Two M3 bolts pass straight through the cross member of a small rover, a channel that is open below, and clamp a floor bracket to its wall. The walls are 33.5 mm apart inside. The bolts lie 5.6 mm above the free edges of the walls and 7.9 mm from each other. We need a piece for each bolt that stops the walls from being drawn together, at a bolt pull of up to 1 kN. It is used indoors, and 40 are needed a year.

The bolts sit close to the free edges of an open channel, where the walls bend most easily, so each bolt gets a tube to push against. I saw it from 6061-T6 tube and face both ends.

The length is 33.4 mm. It slips between the walls with 0.1 mm of play, and the walls close by no more than that before they bear on it. The bore of 3.2 mm guides it on the M3 bolt. An outside diameter of 6 mm leaves 1.9 mm between the two neighbours at 7.9 mm pitch.

The chamfered end faces are the weakest place: π/4 × (5.4² − 3.8²) = 11.6 mm², so 1 kN gives 87 MPa, well below the alloy's yield. Chamfers of 0.3 mm on all four edges take off the burrs and lead the bolt in.

CAD program (FreeCAD, mm):

```python
"""Stay."""

import FreeCAD as App
import Part
from FreeCAD import Vector

LEAD_IN = 0.3
STAY_D, STAY_L = 6, 33.4  # between the cross member's walls
SLEEVE_BORE = 3.2

outer = STAY_D
inner = SLEEVE_BORE
length = STAY_L
edge = LEAD_IN

# half section in the XZ plane, with the chamfers drawn in
profile = Part.makePolygon([
    Vector(inner / 2 + LEAD_IN, 0, 0),
    Vector(outer / 2 - edge, 0, 0),
    Vector(outer / 2, 0, edge),
    Vector(outer / 2, 0, length - edge),
    Vector(outer / 2 - edge, 0, length),
    Vector(inner / 2 + LEAD_IN, 0, length),
    Vector(inner / 2, 0, length - LEAD_IN),
    Vector(inner / 2, 0, LEAD_IN),
    Vector(inner / 2 + LEAD_IN, 0, 0),
])
result = Part.Face(profile).revolve(Vector(0, 0, 0), Vector(0, 0, 1), 360)

Part.show(result)
```
